Hydraulic hoses run along the steel sides of two moving arms and need a seat for their clamps. A split clamp, 180 × 30 mm and 50 mm high when closed, holds four lines of up to 28 mm diameter with their centres at half its height. It is held by two M8 × 60 bolts, 156 mm apart. The arm wall is 10 mm plate over a closed box, so nothing can be reached behind it. At some places a plate 25 mm thick begins on the same wall 35 mm further along, and the hoses must not rub on its edge. Expect jerking hoses, falling stones and mud. Yearly need: 240.

The bolts can't go into the arm wall without opening its closed box, so the clamp gets its own small plate of S355, welded to the outside. It has the clamp's outline, 180 × 30 mm with 6 mm corners, so nothing sticks out for stones to catch.

Thickness decides the height of the hoses. With 20 mm the line centres lie 45 mm off the wall, and a 28 mm hose clears it by 31 mm, 6 mm more than the 25 mm plate further on. A 10 mm guide would leave 21 mm, and the hose would rub.

A 15 mm guide would leave a gap of only 1 mm, and the hoses jerk: within the 35 mm to the plate, a gentle bend of 600 mm radius would lay the hose on its edge. To close the 6 mm at the plate's tip, the hose would have to bend to about 105 mm, tighter than the 120 mm it is built for.

That alone is not enough. The plate begins in a rounded point, and an outer line can cross its slanting edge 70 mm from the clamp, where a bend of about 410 mm radius still closes the 6 mm. So each hose also needs a spiral guard, 2 mm thick, from the clamp on past that edge. The guards are asked of the hoses' designer; without them an outer line can still rub on that edge. The model below is of the guide alone.

The bolts pass through 50 mm of clamp and have 10 mm left for the thread, which 20 mm takes without bottoming. The two M8 holes go right through, which is easy to tap, and the arm wall closes them. The blank is laser-cut.

CAD program (build123d, mm):

```python
"""Hose guide. The weld plate of a split hose clamp."""

import math
from build123d import *

GUIDE_T = 20  # it lifts a 28 mm hose 6 clear of the 25 mm plate further on
GUIDE = (180, 30)
GUIDE_SCREWS = 156


def polar(r, angle, about=(0, 0)):
    return about[0] + r * math.cos(math.radians(angle)), about[1] + r * math.sin(math.radians(angle))


def heading(a, b):
    return math.degrees(math.atan2(b[1] - a[1], b[0] - a[0]))


def outline(*marks):
    """A face, anticlockwise through corners (x, y) and round circles (x, y, r); a negative r is a hollow."""
    marks = [(*m, 0)[:3] for m in marks]
    pairs = list(zip(marks, marks[1:] + marks[:1]))
    normals = [heading(a, b) - math.degrees(math.acos((a[2] - b[2]) / math.dist(a[:2], b[:2]))) for a, b in pairs]
    with BuildSketch() as sketch:
        with BuildLine():
            for k, (a, b) in enumerate(pairs):
                if a[2]:
                    sweep = (normals[k] - normals[k - 1]) % 360 - 360 * (a[2] < 0)
                    ThreePointArc(*(polar(a[2], normals[k - 1] + sweep * f, a) for f in (0, 0.5, 1)))
                Line(polar(a[2], normals[k], a), polar(b[2], normals[k], b))
        make_face()
    return sketch.sketch


def panel(xs, ys, r=0):
    """A rectangle between two x and two y, with corners of radius r."""
    return outline(*((x + sx * r, y + sy * r, r) for (x, sx), (y, sy) in (((xs[0], 1), (ys[0], 1)), ((xs[1], -1), (ys[0], 1)), ((xs[1], -1), (ys[1], -1)), ((xs[0], 1), (ys[1], -1)))))


def centred(size, at=(0, 0), r=0):
    return panel((at[0] - size[0] / 2, at[0] + size[0] / 2), (at[1] - size[1] / 2, at[1] + size[1] / 2), r)


with BuildPart() as part:
    extrude(centred(GUIDE, r=6), GUIDE_T)
    with GridLocations(GUIDE_SCREWS, 0, 2, 1):
        Hole(4)

result = part.part
```
